- Rolls on a robot's forearm (axis X) and carries the tilting hand (axis Y) between two cheeks. Datum: where the axes meet; X points to the tool.
- Roll reducer: 140 mm output face at x = −315, twelve M10 on a 100 circle, two 10 mm dowels at ±55; its 222 mm case lies behind.
- Tilt reducer: the same output, facing y = −140.
- Hand's far bearing: 110 outside, y = 108 to 124.
- The hand fills a radius of 119 from y = −140 to 100, and one of 51 from there to its far bearing. Its 200 mm tool flange, x = 192 to 230, swings ±125°.
- Two 16 mm belts run from pulleys on X at −276 and −242 to pulleys on Y at 172 and 140, round rollers bolted on at y = 124. They need a closed, dry case that opens for service.
- Drive shafts on X: one bearing, 55 outside, sits in the roll web at x = −310 to −300; another sits in a cap at x = −191, with a 144 mm spigot and four M5 on a 158 circle.
- A cap in a 76 mm bore centres the tilt reducer.
- Behind the roll reducer, the forearm's screw heads on a 244 circle reach x = −390.
- Also to carry: a hose bracket on two M6, two M8 buffers that end the tool flange's swing, two M12 mastering gauges at x = −376 and 112, and an M16 × 1.5 port over the roll reducer's oil plugs.
- 3.2 kN m peak on either axis; light weight matters.
- Dust, heat from an oven; 400 a year.

Two cheeks, a belt case and a skirt in one light body call for a casting. At 400 a year that is A356 in sand, with three cores: the gap for the hand, the belt room and the skirt. Only the seats are milled, from six sides.

- **Joints:** twelve M10 at 43 kN each hold 12 × 43 × 0.15 × 0.05 = 3.9 kN m by friction, above the 3.2 peak. Bare heads would press 43 kN / 106 mm² = 405 MPa into the A356, so they bear on a 3 mm steel ring on the web, and on hard 20 mm washers on the cheek: 43 kN / 219 mm² = 196 MPa. The roll web is 15 thick and the tilt cheek 30.
- **Skirt:** it reaches back to x = −388, 5 mm clear round the reducer's case, and shields the joint.
- **Waist:** behind the gap the body narrows to about ±92 in height, so the tool flange passes at 125°.
- **Belt case:** it opens sideways at y = 192, onto an 18 mm rim with twelve M6 threads. Plugged ports above and below let a key reach the rollers' screws.
- **Far cheek:** the 110 bearing seat lies in the case's floor, between hand and belts.

The model, in FreeCAD:

```python
"""Wrist fork. A4 is its roll about X, A5 the hand's tilt about Y, and A6 the turn of the tool flange."""

import math
import FreeCAD as App
import Part
from FreeCAD import Vector

FOREARM_L = 1500
STOCK, CROWN, DRAFT = 3, 5.5, 0.02  # on cast faces that are machined; the same at the parting; slope away from it
PRESS = 0.02
LEAD = 0.8  # lead-in chamfer of bores and spigots
PITCH = {3: 0.5, 4: 0.7, 5: 0.8, 6: 1, 8: 1.25, 10: 1.5, 12: 1.75, 16: 2, 20: 2.5, 24: 3}
CLEAR = {3: 3.4, 4: 4.5, 5: 5.5, 6: 6.6, 8: 9, 10: 11, 12: 13.5, 16: 17.5, 20: 22, 24: 25}
FLAT_R = 8.5  # corners that the end mill leaves
WRIST_GEAR = {"flange": 222, "carrier": 140, "thick": 22, "high": 55, "out": (100, 12, 10)}
GAUGE_GAP = 2
SHORT_GAUGE = 20
A4_GAUGE_X = -376
A5_GAUGE_X = 112
A5_NOTCH_Y = 97
ARM_FRONT = 680
EXTENSION_L = 400
ROOT_X = ARM_FRONT + EXTENSION_L - FOREARM_L
ROLL_X = ROOT_X + 50
FORK_SEAT = ROLL_X + WRIST_GEAR["high"]
FORK_WEB, FORK_SKIRT, CROTCH_X = 15, -388, -191
FORK_ROWS = [(-396, -133, 133, -133, 133, 2, 0), (-345, -141, 143, -135, 135, 2.1, 0), (-300, -160, 165, -132, 132, 2.5, 0), (-250, -174, 176, -115, 115, 3.2, 0), (-190, -178, 178, -92, 92, 4, 0),
             (-120, -176, 150, -84, 84, 5, 0), (-40, -172, 90, -92, 92, 5, 0)]
CHEEK = [(0, 133), (110, 133), (116, 150, 12), (116, 177, 20), (0, 194)]
FORK_PAD = (-245, -178, 26, 76)  # for a hose bracket: x, y, width, height
FORK_GAP = [(160, -143), (-122, -143, 20), (-152, -105, 20), (-188, -104, 12), (-188, 104, 12), (160, 104)]
FORK_POCKET = [(-290, -50), (-290, -132, 12), (-245, -156, 20), (-140, -158, 5), (-168, -122, 10), (-210, -122, 8), (-210, -50)]
BELT_CASE = [(0, 0, 82), (-276, 48, 34), (-278, 0, 34), (-276, -48, 34)]
CASE_RIM = 18
CASE_FLOOR = 124
COVER_Y = 192
TILT_OUT = 85
CHEEK_IN = TILT_OUT + WRIST_GEAR["high"]
CHEEK_SEAT, CHEEK_BORE = CHEEK_IN + 30, 76
CAP_CIRCLE, CAP_BORE = 158, 144
WRIST_DOWEL = (10, 24)
WRIST_DOWELS = [(55, 0), (-55, 0)]
BELT_T = 2.4
WRIST_BELT = {"A5": (-276, 172), "A6": (-242, 140)}  # x of the pulley on A4, y of the pulley on A5
ROLLER_D = 40
ROLLER_THROW = 2
CARRIER_T = 53


def on(axis, x=0, y=0, z=0):
    """The plane through a point that looks along an axis, such as "-Y"."""
    way = Vector(*[(1 if axis[0] == "+" else -1) * int(axis[1] == name) for name in "XYZ"])
    across = Vector(0, 1, 0) if axis[1] == "X" else Vector(1, 0, 0)
    return App.Placement(Vector(x, y, z), App.Rotation(across, way.cross(across), way))


def polar(r, angle):
    return r * math.cos(math.radians(angle)), r * math.sin(math.radians(angle))


def circle_of(d, count):
    return [polar(d / 2, (k + 0.5) * 360 / count) for k in range(count)]


def corners(w, h):
    return [(w / 2, h / 2), (-w / 2, h / 2), (-w / 2, -h / 2), (w / 2, -h / 2)]


def spline(points, first, last):
    """A smooth cubic through points at parameters 0, 1, 2..., with the given derivatives at its ends."""
    n = len(points) - 1
    steps = [first, *(b - a for a, b in zip(points, points[1:])), last]
    bends = [(b - a) * 6 for a, b in zip(steps, steps[1:])]
    diagonal = [2.0] + [4.0] * (n - 1) + [2.0]
    for k in range(1, n + 1):
        bends[k] = bends[k] - bends[k - 1] * (1 / diagonal[k - 1])
        diagonal[k] -= 1 / diagonal[k - 1]
    bends[n] = bends[n] * (1 / diagonal[n])
    for k in range(n - 1, -1, -1):
        bends[k] = (bends[k] - bends[k + 1]) * (1 / diagonal[k])
    inner = [points[k] - bends[k] * (1 / 6) for k in range(1, n)]
    poles = [points[0], points[0] + first * (1 / 3), *inner, points[n] - last * (1 / 3), points[n]]
    curve = Part.BSplineCurve()
    curve.buildFromPolesMultsKnots(poles, [4] + [1] * (n - 1) + [4], [float(k) for k in range(n + 1)], False, 3)
    return curve.toShape()


def outline_at(x, y0, y1, z0, z1, n, mid, slope):
    """The outline across X at x: y0 to y1 wide at height mid, z0 to z1 high. n: 2 an ellipse, 3 full, 6 nearly square. Both halves lean in from mid by slope, the draft."""
    y, half, edges = (y0 + y1) / 2, (y1 - y0) / 2, []
    for high in (z1 - mid, z0 - mid):
        lean = min(slope * abs(high), 0.6 * half)
        turns = [k * math.pi / 400 for k in range(401)]
        rise = [abs(math.sin(t)) ** (2 / n) if 0 < k < 400 else 0 for k, t in enumerate(turns)]
        fine = [Vector(x, y + (half - lean * r) * math.copysign(abs(math.cos(t)) ** (2 / n), math.cos(t)), mid + high * r) for t, r in zip(turns, rise)]
        run = [0]
        for a, b in zip(fine, fine[1:]):
            run.append(run[-1] + (b - a).Length)
        points, i = [fine[0]], 0
        for k in range(1, 12):
            s = run[-1] * k / 12
            while run[i + 1] <= s:
                i += 1
            points.append(fine[i] + (fine[i + 1] - fine[i]) * ((s - run[i]) / (run[i + 1] - run[i])))
        points.append(fine[-1])
        ways = [Vector(0, -lean, way * high).normalize() * (run[-1] / 12) for way in (1, -1)]
        edges.append(spline(points, *ways))
    return Part.Wire(edges)


def even(rows, count):
    """Rows at even steps, on curves that pass through the given ones and never overshoot them: a loft through uneven sections bulges."""
    steps = [math.hypot(b[0] - a[0], max(abs(v - u) for u, v in zip(a[1:5], b[1:5]))) for a, b in zip(rows, rows[1:])]
    rates = [[(v - u) / h for u, v in zip(a, b)] for a, b, h in zip(rows, rows[1:], steps)]
    slopes = [rates[0], *([2 * p * q / (p + q) if p * q > 0 else 0 for p, q in zip(a, b)] for a, b in zip(rates, rates[1:])), rates[-1]]
    out = []
    for i in range(count):
        s, k = i * sum(steps) / (count - 1), 0
        while k < len(steps) - 1 and s > steps[k]:
            s, k = s - steps[k], k + 1
        t, h = s / steps[k], steps[k]
        out.append([(1 + 2 * t) * (1 - t) ** 2 * a + t * (1 - t) ** 2 * h * p + t * t * (3 - 2 * t) * b + t * t * (t - 1) * h * q
                    for a, b, p, q in zip(rows[k], rows[k + 1], slopes[k], slopes[k + 1])])
    return out


def body(rows, draft=1.5):
    """A smooth solid along X through rows (x, y0, y1, z0, z1, n, mid)."""
    rows = even(rows, 10)
    near = [(rows[max(k - 1, 0)], rows[min(k + 1, len(rows) - 1)]) for k in range(len(rows))]
    steep = [min(math.hypot(1, max(abs(b[1] - a[1]), abs(b[2] - a[2])) / (b[0] - a[0])), 4) for a, b in near]
    return Part.makeLoft([outline_at(*r, math.tan(math.radians(draft)) * s) for r, s in zip(rows, steep)], True, False, False, 8)


def outline(points):
    """A face through corners (u, v), or (u, v, radius) where the corner is rounded."""
    spots, stops, edges = [Vector(p[0], p[1], 0) for p in points], [], []
    for k, here in enumerate(spots):
        r = points[k][2] if len(points[k]) > 2 else 0
        if not r:
            stops.append((here,))
            continue
        back, ahead = (spots[k - 1] - here).normalize(), (spots[(k + 1) % len(spots)] - here).normalize()
        half = back.getAngle(ahead) / 2
        stops.append((here + back * (r / math.tan(half)), here + (back + ahead).normalize() * (r / math.sin(half) - r), here + ahead * (r / math.tan(half))))
    for k, stop in enumerate(stops):
        edges.append(Part.makeLine(stops[k - 1][-1], stop[0]))
        if len(stop) > 1:
            edges.append(Part.Arc(*stop).toShape())
    return Part.Face(Part.Wire(edges))


def tangents(circles):
    """For circles (u, v, r) in counter-clockwise order: the angles at which a band round them meets and leaves each."""
    leave = [math.degrees(math.atan2(b[1] - a[1], b[0] - a[0]) - math.acos((a[2] - b[2]) / math.dist(a[:2], b[:2]))) for a, b in zip(circles, [*circles[1:], circles[0]])]
    return [(leave[k - 1], leave[k - 1] + (leave[k] - leave[k - 1]) % 360) for k in range(len(circles))]


def hull(circles, grow=0):
    """The face that a band round the circles encloses."""
    arcs = [[Vector(u, v, 0) + Vector(*polar(r + grow, a), 0) for a in (start, (start + end) / 2, end)] for (u, v, r), (start, end) in zip(circles, tangents(circles))]
    edges = []
    for k, arc in enumerate(arcs):
        edges += [Part.makeLine(arcs[k - 1][2], arc[0]), Part.Arc(*arc).toShape()]
    return Part.Face(Part.Wire(edges))


def oblong(w, h, r):
    return hull([(u, v, r) for u, v in corners(w - 2 * r, h - 2 * r)])


def spun(profile, plane):
    """A profile of (radius, height) revolved about the plane's normal."""
    face = outline(profile).transformed(on("-Y").toMatrix())
    return face.revolve(Vector(0, 0, 0), Vector(0, 0, 1), 360).transformed(plane.toMatrix())


def prism(face, plane, length):
    return face.extrude(Vector(0, 0, length)).transformed(plane.toMatrix())


def drafted(circles, plane, levels):
    """A loft of one hull through levels of (height, growth)."""
    wires = [hull(circles, grow).OuterWire.translated(Vector(0, 0, height)) for height, grow in levels]
    return Part.makeLoft(wires, True, True).transformed(plane.toMatrix())


def ridge(plane, pull, deep=60):
    """All that lies beyond a cast face with its stock, and with draft to both sides of the parting."""
    normal = plane.Rotation.multVec(Vector(0, 0, 1))
    along = normal.cross(pull)
    across = App.Placement(plane.Base + along * 400, App.Rotation(pull, normal, along * -1))
    return prism(outline([(-400, CROWN - 400 * DRAFT), (0, CROWN), (400, CROWN - 400 * DRAFT), (400, deep), (-400, deep)]), across, 800)


def parted_pad(x, y, w, deep, high):
    """A pad across the parting z = 0, with draft to both sides."""
    return drafted([(x + u, y + v, 3) for u, v in corners(w - 6, deep - 6)], on("+Z"), [(-high / 2, -high * DRAFT), (0, 0), (high / 2, -high * DRAFT)])


def seat(plane, d, reach, mouth=0):
    r, top = d / 2, reach + 0.01
    wall = [(r, mouth - LEAD), (r + LEAD, mouth), (r + LEAD, top)] if mouth else [(r, top)]
    return [spun([(0, 0), (r, 0), *wall, (0, top)], plane)]


def flat(plane, w, h, reach, r=FLAT_R):
    return [prism(oblong(w, h, r), plane, reach)]


def holes(profile, plane, points):
    return [spun(profile, plane.multiply(App.Placement(Vector(u, v, 0), App.Rotation()))) for u, v in points]


def stepped(plane, points, d, depth, core, deep):
    """Holes that are drilled to core and deep before they are tapped or reamed."""
    r = d / 2
    return holes([(0, 0.5), (0, -deep - 0.3 * core), *[(core / 2, -deep)] * (deep > depth), (core / 2, -depth), (r, -depth), (r, 0.5)], plane, points)


def reamed(plane, points, d, depth, deeper=1):  # deeper: the drill than the reamer
    core = round(d - 0.3, 1) if d <= 13 else round(2 * d - 1) / 2
    return stepped(plane, points, d, depth, core, depth + deeper)


def tapped(plane, points, d, depth, through=False, pitch=None):
    pitch = pitch or PITCH[d]
    return stepped(plane, points, d, depth, round(d - pitch + 0.001, 1), depth + (0 if through else 3 * pitch))


def ring_drilled(plane, ring, depth):
    d, count, thread = ring
    r = CLEAR[thread] / 2
    return holes([(0, 0.5), (0, -depth - 0.6 * r), (r, -depth), (r, 0.5)], plane, circle_of(d, count))


def stud_seat(plane, thread=12, d=28, reach=14, depth=15, **how):
    """A spot face with a thread in its middle."""
    return seat(plane, d, reach) + tapped(plane, [(0, 0)], thread, depth, **how)


COVER_SCREWS = [polar(73, 40), polar(73, -40), *[(x, side * 73) for x in (-25, -105, -185, -265) for side in (1, -1)], (-301, 30), (-301, -30)]
CARRIER_SCREWS = [(-180, 0), (-145, 0)]
A5_BUFFERS = [on(side + "Z", -215, 0, int(side + "94")) for side in "+-"]  # the tool flange meets them
ROLLER_AT = {axis: (x + (ROLLER_D + BELT_T) / 2, y - (ROLLER_D + BELT_T) / 2) for axis, (x, y) in WRIST_BELT.items()}
ROLLER_SCREWS = [(x + ROLLER_THROW, y) for x, y in ROLLER_AT.values()]
ROLLER_PORTS = [on(side + "Z", x, y - 2, int(side + "1") * z) for (x, y), z in zip(ROLLER_SCREWS, (85, 89)) for side in "+-"]
A4_OIL_PORT = on("+Z", ROLL_X + WRIST_GEAR["thick"] / 2, 0, 132)  # A4 rolls it over the filler or the drain of its gear
A4_GAUGE = on("-Z", A4_GAUGE_X, 0, -WRIST_GEAR["flange"] / 2 - GAUGE_GAP - SHORT_GAUGE)
A5_GAUGE = on("+Y", A5_GAUGE_X, A5_NOTCH_Y + GAUGE_GAP + SHORT_GAUGE)
FORK_PAD_FACE = on("-Y", *FORK_PAD[:2])
CAP_SCREWS = [polar(CAP_CIRCLE / 2, a) for a in (55, 125, 235, 305)]
FORK_CUTS = [
    seat(on("-X", FORK_SKIRT), 280, 9),  # skirt face
    seat(on("-X", FORK_SEAT - 5), 190, 4),  # A4 rim
    seat(on("-X", FORK_SEAT), WRIST_GEAR["carrier"], 6, mouth=5),  # A4 recess
    ring_drilled(on("-X", FORK_SEAT), WRIST_GEAR["out"], FORK_WEB + 3),  # A4 screws
    reamed(on("-X", FORK_SEAT), WRIST_DOWELS, WRIST_DOWEL[0] - PRESS, FORK_WEB + 4),  # A4 dowels
    seat(on("+X", CROTCH_X), 176, 4),  # cap face
    seat(on("+X", CROTCH_X - 12), CAP_BORE, 13, mouth=12),  # cap pilot
    seat(on("+X", FORK_SEAT + FORK_WEB), 118, 4),  # screw face
    seat(on("+X", FORK_SEAT + 5), 55 - PRESS, 11, mouth=10),  # bearing seat
    seat(on("+X", FORK_SEAT - 1), 49, 7),  # shaft way
    tapped(on("+X", CROTCH_X), CAP_SCREWS, 5, 10),  # cap screws
    flat(on("+Y", -114, COVER_Y), 404, 176, 10),  # cover face
    tapped(on("+Y", y=COVER_Y), COVER_SCREWS, 6, 12),  # cover screws
    flat(on("+Y", -170, CASE_FLOOR), 96, CARRIER_T + 12, 4),  # roller seat
    tapped(on("+Y", y=CASE_FLOOR), CARRIER_SCREWS, 8, 13),  # roller carrier
    seat(on("+Y", y=107), 110, 21, mouth=20),  # tilt bearing seat
    seat(on("+Y", y=103), 103, 6),  # sleeve way
    seat(on("-Y", y=-CHEEK_SEAT), 126, 18),  # cheek recess
    seat(on("-Y", y=-CHEEK_IN + 8), CHEEK_BORE, 39, mouth=38),  # centring bore
    ring_drilled(on("-Y", y=-CHEEK_SEAT), WRIST_GEAR["out"], 36),  # A5 screws
    reamed(on("-Y", y=-CHEEK_SEAT), WRIST_DOWELS, WRIST_DOWEL[0] - PRESS, 34),  # A5 dowels
    *[stud_seat(plane, 8, 34, 18, 12) for plane in A5_BUFFERS],
    *[stud_seat(plane, 16, 26, 18, 27, through=True, pitch=1.5) for plane in ROLLER_PORTS],
    stud_seat(A4_OIL_PORT, 16, 26, 5, 17, through=True, pitch=1.5),
    *[stud_seat(plane, d=d, reach=5, depth=18, through=True) for plane, d in ((A4_GAUGE, 26), (A5_GAUGE, 36))],
    flat(FORK_PAD_FACE, FORK_PAD[2] + 10, FORK_PAD[3] + 10, 4),  # bracket pad
    tapped(FORK_PAD_FACE, [(0, 25), (0, -25)], 6, 12),
]
CHEEK_FACE = seat(on("+Y", y=-CHEEK_IN), 132, 9)


def fork_form():
    along = on("+X")

    form = body(FORK_ROWS)
    for shape in (
        spun(CHEEK, on("-Y")),
        drafted(BELT_CASE, on("+Y"), [(96, 0), (125, 7), (165, 6), (COVER_Y, 0), (COVER_Y + 8, -1)]),
        parted_pad(A5_GAUGE_X - 10, A5_GAUGE.Base.y + STOCK - 10, 44, 20, 24),
        parted_pad(FORK_PAD[0], FORK_PAD[1] - STOCK + 8, FORK_PAD[2], 16, FORK_PAD[3]),
    ):
        form = form.fuse(shape)
    form = form.removeSplitter()
    for face in (on("-X", FORK_SKIRT), on("+Y", y=COVER_Y)):
        form = form.cut(ridge(face, Vector(0, 0, 1)))

    gap = prism(outline(FORK_GAP), on("+Z", z=-150), 300)
    gap = gap.cut(spun([(0, CHEEK_IN - STOCK), (61, CHEEK_IN - STOCK), (65, 144), (0, 144)], on("-Y")))
    gap = gap.fuse(spun([(0, 120), (34, 120), (34, CHEEK_SEAT + STOCK), (59, CHEEK_SEAT + STOCK, 3), (59, 220), (0, 222)], on("-Y"))).removeSplitter()

    room = spun([(0, FORK_SEAT + FORK_WEB + STOCK), (116, FORK_SEAT + FORK_WEB + STOCK, 10), (102, -254, 20), (75, -234, 10), (73, -208), (70, -204), (70, -188), (0, -188)], along)
    for shape in (
        prism(outline(FORK_POCKET), on("+Z", z=-52), 104),
        prism(oblong(91, 108, 14), on("+Y", -245.5), 100),
        prism(oblong(94, 126, 14), on("+Y", -244, 94), 56),
        prism(hull(BELT_CASE, -CASE_RIM), on("+Y", y=CASE_FLOOR + STOCK), 130),
        spun([(0, 104), (48, 104), (48, 140), (0, 140)], on("+Y")),
    ):
        room = room.fuse(shape).removeSplitter()

    skirt = spun([(0, -460), (116, -457), (116, FORK_SEAT - 8, 8), (0, FORK_SEAT - 8)], along)
    return form, [gap, room, skirt]


cuts = [*FORK_CUTS, CHEEK_FACE]

piece, cores = fork_form()
for core in cores:
    piece = piece.cut(core)
for tools in cuts:
    piece = piece.cut(tools)

result = piece
Part.show(result)
```
